Between a robot joint's gear and the link that it turns sits a part that must carry the torque and let strain gauges measure it.

- Peak torque 110 Nm, either way. Tilting loads go through the main bearing, not through the measuring section.
- Main bearing's inner ring, face at z = 0: collar 86 mm across, eight M5 threads on a 76 mm circle. The fixed outer ring's face lies 2 mm lower and must stay clear.
- Driven link: face at z = 8 mm, 90 mm locating bore, eight M5 screws through to the bearing, and a 4 mm dowel on the same circle.
- Gear output 0.15 mm below z = 0, with a diamond-coated friction shim of that thickness between it and this part: boss 43 mm across, eight M5 threads on a 32 mm circle.
- A tube 20.5 mm across is pressed in from behind; wires run through its 17 mm bore.
- Eight gauges, 4 × 3 mm, in two full bridges.
- The wheel must stay on the bearing before the link is fitted. For this the bearing has two more threads, M3, opposite each other on the 76 mm circle and midway between M5 threads.
- 1,200 a year.

Torque enters at the hub and leaves at the rim, so I join the two with four spokes, and the gauges read how these bend. 7075-T6 gives high strength and a low modulus, hence more strain for the same torque. The disc is turned, then its windows are milled with 2 mm corners.

Each spoke is 9 mm wide and 8 mm deep. It carries 110 / 4 / 0.02775 = 990 N. About 4.6 mm from its middle, at the hub root, that gives 43 MPa, far below yield. The gauges go on the spokes' sides near that root, because bending fades to nothing near the middle. A 2.5 mm hole pierces each spoke there.

The rim is clamped between bearing and link, which keeps tilting out of the spokes. The hub's screw heads are sunk only 3 mm and stand 2 mm proud, so that 5 mm of metal stays under them. Two small M3 screws hold the wheel until the link is on.

The part in build123d (millimetres):

```python
"""Medium sensor wheel. Here z = 0 is the main bearing's rear face, so the brief's z = 0 lies at z = 14."""

from build123d import *

CLEARANCE = {2: 2.4, 2.5: 2.9, 3: 3.4, 4: 4.5, 5: 5.5, 6: 6.6, 8: 9}
HEAD_D = {2: 3.8, 2.5: 4.5, 3: 5.5, 4: 7, 5: 8.5, 6: 10, 8: 13}
PILOT_PLAY = 0.1
CENTRED = 0.02  # clearance of the recess that centres the wheel on the bearing's collar
SHAFT_PRESS = 0.07
PIN_FIT = 0.02  # a dowel's hole is so much under or over its size
LEAD_IN = 0.4
BOLTS = 8  # screws in most circles of a joint; they are class 12.9, and every screw is set in sealing thread lock
HALF_STEP = 180 / BOLTS
ARM = dict(  # sizes that the drives of the robot's first five joints share
    kind="Arm", ring_d=108, split_d=87, ring_bore=66, ring_t=12, proud=2, outer_circle=(98, 4), inner_circle=(76, 5), front_t=22, body_d=84,
    wheel_d=90, wheel_t=8, hub_d=44, window_d=67, hub_circle=(32, 5), tube_d=20, guide_bore=15, cup_d=63, boss_t=8, spline_d=85, spline_circle=(75, 4), spline_bolts=16,
    wave_circle=(28.5, 3), wave_t=7, wave_pilot=2.5, bearing=(35, 47, 7), rear=(35, 44, 5), tail=(20, 27, 4), stator_d=69, gap_d=48, rotor_bore=38, winding=6,
    brake_circle=(76, 3), brake_t=13, disc_d=51, code_d=44, lead_r=29, lead_turn=90, seal=(108, 125, 6), shaft_seal=(20, 25, 3), cup_ring=(62, 3),
    wave_screw=10, hub_screw=12, hub_sunk=3, wheel_screw=(3, 10), output_screw=25, ring_screw=16, pin=(4, 8), groove=(108, -19.5))
TUBE_WALL = 1.5
GUIDE_T = 5.5
RETAINER_T = 1
BUSH_LENGTH = 12
CODE_T = 3
CODE_GAP = 0.5
READER_T = 2.5


class Drive:
    """One size of cartridge, with the heights that follow from its parts."""

    def __init__(self, **sizes):
        vars(self).update(sizes)
        self.wheel_z = self.ring_t + self.proud
        self.output_z = self.wheel_z + self.wheel_t
        self.guide_lift = max(self.hub_circle[1] - self.hub_sunk, 0)  # the hub's screws stand so far proud of the wheel, for a longer grip
        self.guide_t = GUIDE_T + self.guide_lift
        self.head_d = self.tube_d + 0.5  # the output shaft's head, which centres the cup
        self.cup_ring_z = self.wheel_z - 4
        self.floor_z = self.spline_z - RETAINER_T
        self.hub_z = self.floor_z + self.wave_pilot  # front of the rotor hub
        self.wave_z = self.spline_z + 0.5 + self.wave_t  # front of the wave generator
        self.bearing_z = self.floor_z - self.bearing[2]
        self.stator_z = self.bearing_z - 2.5 - self.winding  # front of the iron
        self.rear_z = self.stator_z - self.stack - self.winding - 1.5
        self.brake_z = self.rear_z - self.brake_t
        self.seal_z = self.brake_z + self.tail[2] + 0.5  # back of the shaft seal
        self.disc_z = self.rear_z - 1  # front faces of the brake disc, the two encoder rings and the readers
        self.motor_code_z = self.brake_z - CODE_GAP
        self.reader_z = self.motor_code_z - CODE_T - CODE_GAP
        self.output_code_z = self.reader_z - READER_T - CODE_GAP
        self.board_z = self.brake_z - BUSH_LENGTH
        self.tube_bore = self.tube_d - 2 * TUBE_WALL


MEDIUM = Drive(name="Medium", spline_z=-12, spline_t=7, stack=10, spoke_w=9, motor=(0.74, 0.12), peak=110, gear=(25, "short cup", 75, 110), grams=(170, 60, 90, 70, 150), **ARM)
FLIP = Rot(180, 0, 0)


def broken(outline):
    """Corners (radius, z) of a half section that is given as (diameter, z) or (diameter, z, chamfer)."""
    points, corners = [Vector(p[0] / 2, p[1]) for p in outline], []
    for k, (point, given) in enumerate(zip(points, outline)):
        sides = (points[k - 1], points[(k + 1) % len(points)])
        corners += [point + (side - point).normalized() * given[2] for side in sides] if len(given) > 2 else [point]
    return [(p.X, p.Y) for p in corners]


def turned(outline, at=Location()):
    """A solid of revolution about the z axis of at."""
    with BuildPart() as part:
        with BuildSketch(Plane.XZ):
            with BuildLine():
                Polyline(broken(outline), close=True)
            make_face()
        revolve(axis=Axis.Z)
    return part.part.solid().moved(at)


def stepped(*steps, at=Location()):
    """A solid core through the steps (diameter, z) or (diameter, z, chamfer)."""
    return turned([(0, steps[0][1]), *steps, (0, steps[-1][1])], at)


def disc(d, z0, z1, at=Location()):
    return stepped((d, z0), (d, z1), at=at)


def circle(d, z, count=BOLTS, start=0, flip=False):
    """Places on a bolt circle. Their z axes point out of the work: up, or down if flipped."""
    return [Rot(0, 0, start + 360 * k / count) * Pos(d / 2, 0, z) * (FLIP if flip else Location()) for k in range(count)]


def drilled(places, d, depth, above=0):
    tool = disc(d, -depth, above)
    return [tool.moved(place) for place in places]


def counterbored(places, thread, depth, sunk):
    tool = stepped((CLEARANCE[thread], -depth), (CLEARANCE[thread], -sunk), (HEAD_D[thread] + 0.5, -sunk), (HEAD_D[thread] + 0.5, 0))
    return [tool.moved(place) for place in places]


def output_holes(drive, z):
    return circle(drive.inner_circle[0], z, start=HALF_STEP)


def output_pin(drive, z, flip=False):
    """The dowel clocks the link on the wheel."""
    return circle(drive.inner_circle[0], z, 1, flip=flip)


BREAK = 0.3


def hub_holes(drive, z):
    return circle(drive.hub_circle[0], z, start=HALF_STEP)


def wheel_holes(drive, z):
    """Two screws keep the wheel on the main bearing, with all holes in line, until the link is screwed through both."""
    return circle(drive.inner_circle[0], z, 2, 135)


TUBE_LIP, WINDOW_CORNER, PIERCE_D = 2, 2, 2.5


def wheel_outline(drive):
    lip, seat, top = drive.wheel_z - drive.proud + 0.5, drive.head_d - SHAFT_PRESS, drive.output_z
    return [(drive.wheel_d - PILOT_PLAY, lip, 0.2), (drive.wheel_d - PILOT_PLAY, top, LEAD_IN), (drive.tube_bore, top, BREAK), (drive.tube_bore, top - TUBE_LIP), (seat, top - TUBE_LIP),
            (seat, drive.wheel_z, BREAK), (drive.split_d - 1 + CENTRED, drive.wheel_z), (drive.split_d - 1 + CENTRED, lip, 0.2)]


def windows(drive):
    """The four windows between the spokes."""
    with BuildSketch() as sketch:
        Circle(drive.window_d / 2)
        Circle(drive.hub_d / 2, mode=Mode.SUBTRACT)
        with PolarLocations(0, 2, angular_range=180):
            Rectangle(drive.wheel_d, drive.spoke_w, mode=Mode.SUBTRACT)
        fillet(sketch.vertices(), WINDOW_CORNER)
    return sketch.sketch


def spoke_radius(drive):
    return (drive.hub_d + drive.window_d) / 4


drive = MEDIUM

thread = drive.hub_circle[1]
with BuildPart() as wheel:
    add(turned(wheel_outline(drive)))
    extrude(windows(drive), drive.output_z, mode=Mode.SUBTRACT)
    add(drilled(circle(2 * spoke_radius(drive), drive.output_z, 4), PIERCE_D, drive.wheel_t), mode=Mode.SUBTRACT)
    add(counterbored(hub_holes(drive, drive.output_z), thread, drive.wheel_t, drive.hub_sunk), mode=Mode.SUBTRACT)
    add(counterbored(wheel_holes(drive, drive.output_z), drive.wheel_screw[0], drive.wheel_t, drive.wheel_screw[0] + 0.2), mode=Mode.SUBTRACT)
    add(drilled(output_holes(drive, drive.output_z), CLEARANCE[drive.inner_circle[1]], drive.wheel_t), mode=Mode.SUBTRACT)
    add(drilled(output_pin(drive, drive.output_z), drive.pin[0] - PIN_FIT, drive.wheel_t), mode=Mode.SUBTRACT)

result = wheel.part
```
